- Needed: 300 a year, one for each robot's waist drive.
- It sits on a servo motor's shaft: 35 mm across, 79 long from the motor's face (z = 0), with a 10 × 8 × 28 key ending at z = 35 and an M8 thread in its end.
- It drives a 128-tooth wheel, module 2, 20°, with its axis 155 mm away and its teeth from z = 102 to 120.
- A 60 × 80 × 8 lip seal at z = 10 to 18 runs on it and keeps the gear grease out of the motor. The seal is already in its housing when motor and pinion are pushed in together.
- Beyond the seal the way through the housing is 68 mm across.
- Torque 36 N m at peak; speed up to 2,300 rpm.

The centre distance fixes 27 teeth, 58 mm across the tips. That is less than the 60 mm land, so motor and pinion go in and out as one. But the free lip is 1 to 2 mm tighter than the land, and nothing centres the teeth as they pass, so bare teeth would scrape it. Line the lip with a rolled 0.2 mm polyester film before the motor goes in, and draw the film out when the motor is still 60 mm off its seat and the neck is in the seal. On the way out the teeth meet the lip bare, so fit a new seal each time the motor has been out. The teeth are 22 mm long and overlap the wheel by 2 at each end.

The seal runs on a 60 mm land at π × 0.06 × 2,300 / 60 = 7.2 m/s. The land should therefore be induction-hardened with the teeth and ground, which 42CrMo4 allows. A 30° cone at its end spreads the lip without cutting it.

Between land and teeth the neck is 48 mm, just under the 49 mm tooth root, so the hob runs out freely. Inside, a 43 mm relief beyond the keyway gives the slotting tool its run-out. One M8 screw through the end holds the pinion on the shaft.

The part in CadQuery (millimetres):

```python
"""Waist pinion."""

import math
import cadquery as cq

LEAD_EDGE = 0.5
SEAL_LEAD, SEAL_LEAD_ANGLE = 2, 30  # DIN 3760's cone where a shaft enters a lip seal: on the radius, above 40 across
CLEAR = {3: 3.4, 4: 4.5, 5: 5.5, 6: 6.6, 8: 9, 10: 11, 12: 13.5, 16: 17.5}


def polar(radius, angle):
    return radius * math.cos(math.radians(angle)), radius * math.sin(math.radians(angle))


SLEEVE_GAP = 5  # from a motor's face to its input gear

# The waist motor's shaft. Its face is z = 0, its shaft points up.
SHAFT, SHAFT_LENGTH = 35, 79
SHAFT_SCREW = 8
KEY = (10, 8, 28)
SLEEVE = 60  # the input gear's diameter under the seal
KEYWAY_END = SLEEVE_GAP + KEY[2] + 3
KEYWAY_TOP = SHAFT / 2 + 0.4 * KEY[1] + 0.2

MODULE = 2
PINION_TEETH = 27
BACKLASH = 0.08

WAIST_MOTOR_Z = 392
WHEEL_Z = 272
WHEEL_FACE = 18
PINION_END = WAIST_MOTOR_Z - WHEEL_Z + 2
PINION_NECK, PINION_START = 60, PINION_END - WHEEL_FACE - 4
KEYWAY_RELIEF = (KEYWAY_END, KEYWAY_END + 6)


def pinion_blank():
    """The turned blank; the ends and the bore's mouths are chamfered, and the sleeve has a cone for the lip seal."""
    edge = LEAD_EDGE
    sleeve, neck, tip = SLEEVE / 2, 48 / 2, MODULE * (PINION_TEETH + 2) / 2
    bore, relief, screw = SHAFT / 2, 43 / 2, CLEAR[SHAFT_SCREW] / 2
    run = SEAL_LEAD / math.tan(math.radians(SEAL_LEAD_ANGLE))
    outside = [
        (sleeve - edge, SLEEVE_GAP),
        (sleeve, SLEEVE_GAP + edge),
        (sleeve, PINION_NECK - run),
        (sleeve - SEAL_LEAD, PINION_NECK),
        (neck, PINION_NECK),
        (neck, PINION_START),
        (tip, PINION_START),
        (tip, PINION_END - edge),
        (tip - edge, PINION_END),
    ]
    inside = [
        (bore + edge, SLEEVE_GAP),
        (bore, SLEEVE_GAP + edge),
        (bore, KEYWAY_RELIEF[0]),
        (relief, KEYWAY_RELIEF[0]),
        (relief, KEYWAY_RELIEF[1]),
        (bore, KEYWAY_RELIEF[1]),
        (bore, SHAFT_LENGTH),
        (screw, SHAFT_LENGTH),
        (screw, PINION_END - edge),
        (screw + edge, PINION_END),
    ]
    return (
        cq.Workplane("XZ")
        .polyline(outside + inside[::-1])
        .close()
        .revolve(360, (0, 0, 0), (0, 1, 0))
    )


def tooth_gaps(teeth, z0, z1):
    """Involute gaps at 20 degrees; a tooth stands on +x."""
    pitch, pressure = MODULE * teeth / 2, math.radians(20)
    base, root, tip = pitch * math.cos(pressure), pitch - 1.25 * MODULE, pitch + 1.1 * MODULE

    def half_gap(r):
        angle = math.acos(min(base / r, 1))
        return math.degrees((math.pi * MODULE / 2 + BACKLASH) / (2 * pitch) + math.tan(angle) - angle - math.tan(pressure) + pressure)

    flank = [polar(r, half_gap(r)) for r in (root + (tip - root) * k / 6 for k in range(7))]
    other = [(x, -y) for x, y in flank]
    gap = (
        cq.Workplane("XY", origin=(0, 0, z0))
        .moveTo(*flank[0])
        .spline(flank[1:], includeCurrent=True)
        .lineTo(*other[-1])
        .spline(other[-2::-1], includeCurrent=True)
        .close()
        .extrude(z1 - z0)
    )
    return [gap.rotate((0, 0, 0), (0, 0, 1), 360 * (k + 0.5) / teeth) for k in range(teeth)]


keyway = cq.Workplane("XY", origin=(0, 0, SLEEVE_GAP)).box(
    KEYWAY_TOP, KEY[0], KEYWAY_END - SLEEVE_GAP, centered=(False, True, False)
)

pinion = pinion_blank().cut(keyway)
for gap in tooth_gaps(PINION_TEETH, PINION_START, PINION_END):
    pinion = pinion.cut(gap)

result = pinion
```
